A wood-fired samovar draws its air just under the tank, through a hollow neck that also supports the tank and passes ash down. Heights are from the top of the stem on which the neck stands.

- Stem: a narrow flat ring round a Ø55 hole, 0.76 mm thick. Ash must pass down through this hole and not into the joint.
- Tank: its flat underside rests on the neck at 44 mm. A shallow well projects 2.3 mm below that face, Ø106 at the bottom; its root radius runs out at Ø110.4. The neck must centre it.
- Load: 90 N downward.
- Air inlets: at least 800 mm² in total, spread all round.
- Ash drops from a grate above, mostly within Ø54. It must not spill out of the air inlets.
- It is in full view and is welded at both ends on dry metal.
- 20,000 a year.

Two different diameters have to be centred, with air let in between them. I draw the neck from 0.76 mm stainless 304 in three steps, widening upward all the way so that it leaves the die, and then pierce and buff it.

At the top the rim is Ø112 outside and Ø110.5 inside, so it fits closely round the root of the tank's well. At the bottom a collar of Ø53.5 reaches 3 mm down through the stem's hole. It centres the neck and carries ash past the joint through a Ø52 bore.

Ten shaped holes, about 9 mm wide and 14 mm tall, give some 980 mm². They sit in a straight stretch of wall, so one punch can cut them all on an indexing die. About 18 mm of metal remains between neighbours, ample for 90 N. Their lower edges are 13 mm above the neck's floor, which keeps back ash that misses the drop.

The model, in FreeCAD:

```python
"""Neck. Here z = 0 is the table, and the top of the stem is at z = 80."""

import math

import FreeCAD as App
import Part
from FreeCAD import Vector

SHELL_T = 0.76
WAIST_Z = 80
FLOOR_Z = 124
WAIST_HOLE, DROP_L = 55, 3  # the ash drop is a collar that centres the neck in the stem
DROP_R = WAIST_HOLE / 2 - SHELL_T
TANK_R = 105
NECK_HOLE = [(3.7, 0, 7), (4.7, 3.3, 0.5), (3.1, 4.3, 0.8), (2.1, 7.1, 2.9)]
AIR_HOLES = 10
NECK_HOLE_Z = 101
NECK_R = 56
NECK = [(DROP_R, WAIST_Z - DROP_L, 0), (DROP_R, WAIST_Z, SHELL_T), (34, WAIST_Z, 6), (37.5, 88, 2), (43, 90.5, 4), (45.5, 114, 10), (NECK_R, 119, 3), (NECK_R, FLOOR_Z, 0)]


def outline(x_axis, corners):
    """A face on the upright plane along x_axis from (x, y, corner radius)."""
    points = [x_axis * x + Vector(0, 0, y) for x, y, _ in corners]
    edges = []
    first = end = None
    for i, (_, _, r) in enumerate(corners):
        p = points[i]
        back = (points[i - 1] - p).normalize()
        ahead = (points[(i + 1) % len(points)] - p).normalize()
        half_angle = back.getAngle(ahead) / 2
        start = p + back * (r / math.tan(half_angle))
        if i:
            edges.append(Part.LineSegment(end, start).toShape())
        else:
            first = start
        end = p + ahead * (r / math.tan(half_angle))
        if r:
            middle = p + (back + ahead).normalize() * (r / math.sin(half_angle) - r)
            edges.append(Part.Arc(start, middle, end).toShape())
    edges.append(Part.LineSegment(end, first).toShape())
    return Part.Face(Part.Wire(edges))


def sheet_section(corners, t):
    """The corners of a sheet that lies left of a line through (x, y, corner radius); right of it if t is negative."""
    points = [Vector(x, y, 0) for x, y, _ in corners]
    normals = [Vector(0, 0, 1).cross((b - a).normalize()) for a, b in zip(points, points[1:])]
    other_side = []
    for p, (_, _, r), n1, n2 in zip(points, corners, normals[:1] + normals, normals + normals[-1:]):
        q = p + (n1 + n2) * (t / (1 + n1.dot(n2)))
        other_side.append((q.x, q.y, r - math.copysign(1, n1.cross(n2).z) * t if r else 0))
    return corners + other_side[::-1]


def mirrored(half):
    """Corners on +x and their mirror image."""
    return half + [(-x, y, r) for x, y, r in reversed(half) if x]


def air_hole(quarter):
    return mirrored([(x, -y, r) for x, y, r in quarter[:0:-1]] + quarter)


cup = outline(Vector(1, 0, 0), sheet_section(NECK, SHELL_T)).revolve(Vector(0, 0, 0), Vector(0, 0, 1), 360)

hole = outline(Vector(0, 1, 0), air_hole(NECK_HOLE)).extrude(Vector(TANK_R, 0, 0)).translated(Vector(0, 0, NECK_HOLE_Z))
for i in range(AIR_HOLES):
    cup = cup.cut(hole.rotated(Vector(0, 0, 0), Vector(0, 0, 1), i * 360 / AIR_HOLES))

result = cup
Part.show(result)
```
